At the end of a robot's wrist, tools bolt to a standard ISO 9409-1-50-4-M6 face: 63 mm spigot, 31.5 mm recess, four M6 and a 6 mm dowel on a 50 mm circle. This part carries that face. Its back, the datum, sits on a turning flange 90 mm across with a 68.9 mm pilot 6 mm long and eight M3 bolts on a 77 mm circle, which reach 6.5 mm into the part. The flange's bolt holes are keyholes, which lock with a twist of 10°. So that the seam can't turn back, an M3 alignment screw goes in from the side, 3 mm from the datum and in line with the dowel, through this part's wall into a thread in the pilot. It also houses a 62 mm round circuit board with its wires, and an eight-pin M8 socket that points outward in line with the dowel. Tools weigh up to 10 kg and load the face with up to 56 N m. Length adds to the wrist's load, so stay within 35 mm. Overspray all round; 3,000 a year.

I make it a cup: the board lies in a room 69 mm across and 18 deep, which also takes the pilot, and the tool face is its floor. The whole is 30.7 mm long. It is turned from 6061 bar, then milled and drilled, and anodised against paint and cleaning.

The floor is 6.5 mm thick under the recess and 12.7 under the spigot, where the M6 holes lie. They get 8.6 mm of thread and stay blind, so no paint enters through them. At worst, 56 N m along a diagonal loads one M6 with 56 / (2 × 0.025) = 1,120 N.

The 10.5 mm wall round the room holds the eight M3 threads, 7.3 mm deep. A flat milled 2 mm into the rim gives the socket a square seat. Between it and the back, a 3.2 mm hole with a spot face 1.5 mm deep takes the alignment screw through the wall. Three M3 threads in the floor carry the board. A 6.5 mm hole in the middle of the recess is closed with a push-in plug.

CAD program (FreeCAD, mm):

```python
"""Tool flange."""

import math
import FreeCAD as App
import Part
from FreeCAD import Vector

TOOL_REACH = 92.2  # J5 to the tool face
PITCH = {2: 0.4, 2.5: 0.45, 3: 0.5, 4: 0.7, 5: 0.8, 6: 1, 8: 1.25}
CAP_HEAD = {2: (3.8, 1.5), 2.5: (4.5, 2), 3: (5.5, 2.5), 4: (7, 3), 5: (8.5, 4), 6: (10, 5), 8: (13, 6)}  # ISO 4762: head, key
HEX_HEAD = {3: (5.5, 2, 6, 0.5), 4: (7, 2.8, 8, 0.8), 6: (10, 4, 11, 1.6)}  # ISO 10644: flats, head, washer, its thickness
LEAD = 0.5  # lead-in chamfer
EDGE = 0.3  # broken edge
LOCK_SEAT, LOCK_PLAY = 1.5, 0.2  # the alignment screw beside each seam: its spot face under the flange's rim, and the play in its hole


class Size:
    """A joint module. Its origin is where barrel and side port cross; z runs toward the lid, x toward the port."""

    def __init__(self, r, out, plate, bolt, bolts, bolt_long, bolt_r, pilot_r, lock):
        self.r = r  # barrel
        self.out = out  # to the output face
        self.plate = plate  # bright rim of the output flange
        # Seam bolts and pilot
        self.bolt = bolt
        self.bolts = bolts
        self.bolt_long = bolt_long
        self.bolt_r = bolt_r
        self.pilot_r = pilot_r
        self.lock = lock  # the alignment screw, which lies its own diameter from the seam
        self.bolt_thread = bolt_long - plate - HEX_HEAD[bolt][3] + 1.6 * PITCH[bolt]


SMALL = Size(r=45, out=61.5, plate=3, bolt=3, bolts=8, bolt_long=10, bolt_r=38.5, pilot_r=34.5, lock=3)
TOOL_HIGH = TOOL_REACH - SMALL.out
TOOL_CIRCLE, TOOL_SPIGOT, TOOL_RECESS, TOOL_STEP, TOOL_DOWEL = 50, 63, 31.5, 6.2, 6  # ISO 9409-1-50-4-M6
TOOL_THREAD, TOOL_DOWEL_DEEP, TOOL_POST_THREAD = 8.6, 6.5, 6.4
TOOL_ROOM = 18
TOOL_POST_R = 27
TOOL_POSTS = (62, 180, 298)
TOOL_PLUG = 6.5
SOCKET_Z, SOCKET_FLAT, SOCKET_FLAT_HIGH = 12, 43, 12
UP = Vector(0, 0, 1)
DOWN = Vector(0, 0, -1)
OUTWARD = Vector(1, 0, 0)
INWARD = Vector(-1, 0, 0)


def polar(r, degrees):
    return r * math.cos(math.radians(degrees)), r * math.sin(math.radians(degrees))


def circle_of(r, count):
    """Points on a bolt circle; they straddle the x axis."""
    return [polar(r, 180 / count + k * 360 / count) for k in range(count)]


def chamfered(points):
    """A run of (r, z) corners; a third number chamfers that corner."""
    out = []
    for k, p in enumerate(points):
        if len(p) == 2:
            out.append(p)
            continue
        for q in (points[k - 1], points[(k + 1) % len(points)]):
            share = p[2] / math.dist(p[:2], q[:2])
            out.append((p[0] + (q[0] - p[0]) * share, p[1] + (q[1] - p[1]) * share))
    return out


def half_section(outer, inner):
    """The face of a turned piece, from its outer and inner contours, both with z rising."""
    points = [Vector(r, 0, z) for r, z in chamfered([*outer, *inner[::-1]])]
    return Part.Face(Part.makePolygon(points + points[:1]))


def disc(d, start, end, spot=(0, 0)):
    return Part.makeCylinder(d / 2, end - start, Vector(*spot, start))


def drill_depth(d, thread):
    return thread + 1.7 * PITCH[d]


def tapped(z, into, spots, d, thread):
    """Blind tapped holes, into the metal behind a face."""
    holes = []
    for x, y in spots:
        holes.append(Part.makeCylinder(d / 2, thread, Vector(x, y, z), into))
        holes.append(Part.makeCylinder((d - PITCH[d]) / 2, drill_depth(d, thread), Vector(x, y, z), into))
    return holes


def bolt_spots(s):
    return circle_of(s.bolt_r, s.bolts)


def lead_in(spot, z, d, lead=LEAD):
    """A chamfer on the mouth of a bore in a face."""
    return Part.makeCone(d / 2 - lead, d / 2 + lead, 2 * lead, Vector(*spot, z - 2 * lead))


def lock_spot_face(s):
    return CAP_HEAD[s.lock][0] + 2


def seam_holes(s):
    """A tapped ring. The alignment screw passes its wall into the pilot: the seam goes together one way only, and can't twist open."""
    lock_seat = Vector(s.r - LOCK_SEAT, 0, s.lock)
    return tapped(0, UP, bolt_spots(s), s.bolt, s.bolt_thread) + [
        Part.makeCylinder(lock_spot_face(s) / 2, 10, lock_seat, OUTWARD),
        Part.makeCylinder((s.lock + LOCK_PLAY) / 2, s.r - s.pilot_r, lock_seat, INWARD),
    ]


def tool_flange_contours():
    s, step = SMALL, TOOL_HIGH - TOOL_STEP
    return ([(s.r, 0, EDGE), (s.r, step, 2.5), (TOOL_SPIGOT / 2, step), (TOOL_SPIGOT / 2, TOOL_HIGH, 1)],
            [(s.pilot_r, 0, LEAD), (s.pilot_r, TOOL_ROOM), (0, TOOL_ROOM), (0, step), (TOOL_RECESS / 2, step), (TOOL_RECESS / 2, TOOL_HIGH, LEAD)])


def tool_post_spots():
    return [polar(TOOL_POST_R, a) for a in TOOL_POSTS]


def make_tool_flange():
    flange = half_section(*tool_flange_contours()).revolve(Vector(0, 0, 0), UP, 360)
    flange = flange.cut(seam_holes(SMALL))
    flange = flange.cut(disc(TOOL_PLUG, TOOL_ROOM, TOOL_HIGH))
    flange = flange.cut(tapped(TOOL_ROOM, UP, tool_post_spots(), 3, TOOL_POST_THREAD))
    flange = flange.cut(tapped(TOOL_HIGH, DOWN, circle_of(TOOL_CIRCLE / 2, 4), 6, TOOL_THREAD))
    for d, deep in ((TOOL_DOWEL, TOOL_DOWEL_DEEP), (TOOL_DOWEL - 0.2, TOOL_DOWEL_DEEP + 0.6)):
        flange = flange.cut(disc(d, TOOL_HIGH - deep, TOOL_HIGH, (TOOL_CIRCLE / 2, 0)))
    flange = flange.cut([lead_in(spot, TOOL_HIGH, TOOL_DOWEL)
                         for spot in [*circle_of(TOOL_CIRCLE / 2, 4), (TOOL_CIRCLE / 2, 0)]])
    flange = flange.cut(Part.makeBox(5, 40, SOCKET_FLAT_HIGH, Vector(SOCKET_FLAT, -20, SOCKET_Z - SOCKET_FLAT_HIGH / 2)))
    flange = flange.cut(Part.makeCylinder(4, 10, Vector(SOCKET_FLAT, 0, SOCKET_Z), INWARD))  # M8 x 0.5
    return flange.removeSplitter()


result = make_tool_flange()
Part.show(result)
```
